One sheet of a servo motor's stator. A pack of 120 equal sheets is 60 mm long and must hold together before winding. Dimensions are from the shaft axis.

- Outside: shrunk into an aluminium bore, Ø75 JS7, with 0.1 mm nominal interference.
- Two Ø2 pins in that bore reach in to a radius of 35.9 mm at the bottom. They guide the pack and stop it from turning.
- Inside: an eight-pole rotor, Ø45, with a 0.5 mm gap. Gap field about 1.0 T, at 200 Hz.
- Twelve coils, one to a tooth, each 42 turns of 0.6 mm wire, with 0.25 mm slot liners.
- End insulators: two pegs, Ø1.5, on opposite sides at 33.4 mm radius, in line with teeth.
- Peak torque 7.17 N m.
- 960,000 sheets a year.

At almost a million sheets a year this is work for a progressive die. Sheets of 0.5 mm M400-50A are thin enough for 200 Hz.

Each tooth gathers the flux of 12 mm of bore. At 7 mm wide it runs near 1.0 × 12 / 7 = 1.7 T, just past the steel's knee, so I go no narrower. The yoke behind the slots is at least 4.2 mm, more than the half tooth it must carry.

That leaves about 67 mm² in a slot, and 59 mm² inside its liner. Two coil sides hold 84 wires, 24 mm² of copper, so the fill is 40%. The slot mouth is 2.2 mm.

Four half-sheared pegs, Ø1.6 and 0.25 mm high, lock each sheet to the next. They sit in the yoke behind teeth, where it is widest. A notch 2.4 mm wide runs over the 2 mm pins, again behind a tooth, and two 1.6 mm holes take the insulator pegs. The outside is 75.1 mm for the shrink fit.

The model, in CadQuery:

```python
"""Stator lamination."""

import math
import cadquery as cq

HOUSING = 80
STATOR_D = 75
SHEET_T = 0.5
LOCK_D = 1.6
LOCK_H = 0.25
STATOR_LOCKS = (35.6, (60, 120, 240, 300))
STATOR_SHRINK = 0.1
STATOR_PIN = (2, 4)
STATOR_NOTCH = 2.4
SLOTS, STATOR_BORE, TOOTH_W, SLOT_TOP, SLOT_FLOOR, SLOT_MOUTH = 12, 46, 7, 25.2, 32.2, 2.2
STACK_PEG_R = 33.4


def polar(radius, degrees):
    return radius * math.cos(math.radians(degrees)), radius * math.sin(math.radians(degrees))


def slot_side():
    """One side of the slot beside the tooth on +x, from the shoe to the slot's middle."""
    return [(SLOT_TOP, TOOTH_W / 2), (SLOT_FLOOR, TOOTH_W / 2), (SLOT_FLOOR, SLOT_FLOOR * math.tan(math.pi / SLOTS))]


def across_slot(points):
    """The points, and their mirror images about the slot's middle."""
    images = [polar(math.hypot(x, y), 360 / SLOTS - math.degrees(math.atan2(y, x))) for x, y in points[-2::-1]]
    return points + images


def slot_mouth():
    return [polar(r, 180 / SLOTS - math.degrees(math.asin(SLOT_MOUTH / 2 / r))) for r in (STATOR_BORE / 2 - 1, STATOR_BORE / 2 + 1)]


def stator_slot():
    points = across_slot(slot_mouth() + slot_side())
    roots = [cq.selectors.NearestToPointSelector((*points[i], SHEET_T / 2)) for i in (3, 5)]
    return (
        cq.Workplane("XY")
        .polyline(points)
        .close()
        .extrude(SHEET_T)
        .edges("|Z")
        .edges(roots[0] + roots[1])
        .fillet(0.3)
    )


def lock_places(locks):
    return [polar(locks[0], angle) for angle in locks[1]]


lamination = (
    cq.Workplane("XY")
    .circle((STATOR_D + STATOR_SHRINK) / 2)  # shrunk into the housing, with retaining compound
    .circle(STATOR_BORE / 2)
    .polarArray(STACK_PEG_R, 0, 360, 2)
    .circle(0.8)
    .extrude(SHEET_T)
)

slot = stator_slot()
for i in range(SLOTS):
    lamination = lamination.cut(slot.rotate((0, 0, 0), (0, 0, 1), i * 360 / SLOTS))

# runs on the housing's round pins, which steer the pack in and hold it should the housing overheat
notch = (
    cq.Workplane("XY", origin=(0, -HOUSING / 2, 0))
    .rect(STATOR_NOTCH, 2 * STATOR_PIN[1] + 0.6)
    .extrude(SHEET_T)
)
lamination = lamination.cut(notch)

locks = cq.Workplane("XY").pushPoints(lock_places(STATOR_LOCKS))
lamination = (
    lamination
    .union(locks.circle(LOCK_D / 2 + 0.005).extrude(SHEET_T + LOCK_H))
    .cut(cq.Workplane("XY").pushPoints(lock_places(STATOR_LOCKS)).circle(LOCK_D / 2).extrude(LOCK_H))
)

result = lamination
```
